- Carries the moving jaw of a carton gripper on two linear carriages.
- Datum: carriages' lower face, over the piston rod's axis, at the jaw's inner face; x along the jaw, y inward, z up.
- Carriages: centred at x = ±160, y = 60; four M5 threads each, 32 × 50 mm apart.
- Jaw plate outside y = 0: M8 screws at x = ±120 and ±170, z = −67.
- Piston rod: z = −47, with four M8 screws at ±23.25 mm round it. When closed, the cylinder's 40 mm nose enters here and its 65 mm square body passes below z = −14.5.
- Two M6 screws pass through at x = −76 and −54, z = −26.
- Cartons reach up to z = −87.
- Load: 990 N from the rod; the carton pushes back as low as z = −302.
- 300 a year.

The carriages are horizontal and the jaw is vertical, so an angle section joins them without a weld. It is 100 × 80 × 12 mm in 6061, sawn to 400 mm, which covers both carriages.

Clearances set the thickness and height. The flange's underside at −12 passes 2.5 mm over the cylinder. The web ends at −80, 7 mm above the tallest carton.

The grip tries to open the angle with 990 N × 255 mm = 252 N m. Taken on half the length, that is 53 MPa. The beam still springs a little, so the rod should not be fixed rigidly to it.

Twelve millimetres of web also gives full M8 threads for the jaw and the rod's coupling, leaving no nuts on the carton's side. The central hole is 46 mm, so the cylinder's nose enters freely when the jaws close.

The model, in CadQuery:

```python
"""Sliding beam."""

import cadquery as cq

CLEAR = {3: 3.4, 4: 4.5, 5: 5.5, 6: 6.6, 8: 9, 10: 11, 12: 13.5, 16: 17.5, 20: 22, 24: 26}
SWIVEL_H = 80
PLATE_T = 12
PLATE_TOP = -SWIVEL_H - PLATE_T
PLATE_UNDER = PLATE_TOP - PLATE_T
GUIDE_X = 160
GUIDE_H = 30
BEAM_W, BEAM_H, BEAM_T, BEAM_L = 100, 80, 12, 400  # the web ends 7 above the tallest carton
BEAM_TOP = PLATE_UNDER - GUIDE_H
CARRIAGE_IN = 60
RAM_Z = -181
RAM_BOLTS = 46.5
CUP_BORE = 46
BAR_W = 40
LEVER_X = 80
LEVER_T = 10
PUSHER_PIVOT_Z = -160


def grid(dx, dy, x=0, y=0):
    """The corners of a rectangle; two points if one side is nothing."""
    return sorted({(x + i * dx / 2, y + j * dy / 2) for i in (-1, 1) for j in (-1, 1)})


CARRIAGE_HOLES = (32, 50)  # size 20, long
BEAM_SCREWS = [spot for x in (-GUIDE_X, GUIDE_X) for spot in grid(*CARRIAGE_HOLES, x, CARRIAGE_IN)]
HANGER_X = LEVER_X + LEVER_T / 2 - BAR_W / 2
HANGER_SCREWS = grid(22, 0, -HANGER_X, PUSHER_PIVOT_Z)
RAM_SCREWS = grid(RAM_BOLTS, RAM_BOLTS, 0, RAM_Z)
JAW_SCREWS = grid(340, 0, 0, -201) + grid(240, 0, 0, -201)
BEAM_SECTION = [(0, 0), (0, -BEAM_H), (BEAM_T, -BEAM_H), (BEAM_T, -BEAM_T), (BEAM_W, -BEAM_T), (BEAM_W, 0)]
BEAM_WEB = cq.Workplane("XZ", origin=(0, 0, -BEAM_TOP))

angle = cq.Workplane("YZ").polyline(BEAM_SECTION).close().extrude(BEAM_L / 2, both=True)

# carriage screws
angle = angle.copyWorkplane(cq.Workplane("XY")).pushPoints(BEAM_SCREWS).hole(CLEAR[5], BEAM_T)

# jaw screws
angle = angle.copyWorkplane(BEAM_WEB).pushPoints(JAW_SCREWS + RAM_SCREWS).hole(8, BEAM_T)

# piston rod
angle = angle.copyWorkplane(BEAM_WEB).pushPoints([(0, RAM_Z)]).hole(CUP_BORE, BEAM_T)

# hanger screws
angle = angle.copyWorkplane(BEAM_WEB).pushPoints(HANGER_SCREWS).hole(CLEAR[6], BEAM_T)

result = angle
```
